A steel gear cluster spins at about 370 rpm on a fixed 2 mm pin, and one of these parts at each end keeps it at its height. Each gap measures 4.4 mm from the gear to the fixed face, with 0.1 mm to be left as play. One end of the gear is a ring with a 2.4 mm bore, and this part must still give it a face to run on. Beside that end another wheel turns, with its tooth tips 1.73 mm from the pin's axis. Axial force is slight and there is grease. Needed: 60,000 a year.

Space decides this one. The tooth tips pass 1.73 mm from the axis, so the outside is 3 mm, which clears them by 0.23 mm. With a 2.1 mm bore for the 2 mm pin, the wall is only 0.45 mm. That is thin for a moulded tube but simple to turn, so it is cut from bright bar of free-cutting brass C360, which also runs well against steel.

The length of 4.3 mm leaves the 0.1 mm of play. Against the gear's 2.4 mm bore, the 3 mm outside leaves a thrust ring (3 - 2.4)/2 = 0.3 mm wide, enough for a spur gear that hardly pushes along its axis.

The bar's own surface is the outside, so the work is to face, drill and part. Tumbling takes off the burrs.

The model, in build123d:

```python
"""Short spacer."""

from build123d import *

SLIP = 0.1
END_PLAY = 0.1  # the least at each end of a gear or shaft
SHEET = 0.8
SPLIT_Z, CUP_DEPTH = 22, 16.5
EMBOSS = 0.8
MOTOR_Z = SPLIT_Z + CUP_DEPTH
ROOF_Z = MOTOR_Z - SHEET
PANEL_Z = SPLIT_Z - SHEET - EMBOSS
FRONT_BUSH = dict(bore=6, shank=9, collar=10, collar_h=3, length=2)
MESHES = [(0.4, 10, 43, 2.4), (0.4, 10, 43, 1.2), (0.5, 10, 34, 3), (0.6, 12, 27, 4)]
WHEEL_GAP = 0.6
PIN_D = 2
PIN_COLLAR_H = 0.8
SHIM_T = 0.2
SLEEVE_D = 3
STAKED_H = 0.4
WHEEL_W = [mesh[3] for mesh in MESHES]
OUT_WHEEL_Z = PANEL_Z + FRONT_BUSH["length"] + SHIM_T + END_PLAY
WHEEL_Z = [OUT_WHEEL_Z + sum(w + WHEEL_GAP for w in WHEEL_W[k + 1:]) for k in range(4)]
WHEEL_Z[0] += STAKED_H
PIN_COLLAR_Z = ROOF_Z - PIN_COLLAR_H
FIRST_HUB_L, SLEEVE_L, SPACER_L = [PIN_COLLAR_Z - END_PLAY - WHEEL_Z[k] - WHEEL_W[k] - rim for k, rim in enumerate((0, STAKED_H, 0))]
outside = SLEEVE_D
bore = PIN_D + SLIP
height = SLEEVE_L
taper = 0

with BuildPart() as piece:
    with BuildSketch():
        Circle(outside / 2)
    extrude(amount=height, taper=taper)
    Hole(bore / 2)

result = piece.part
```
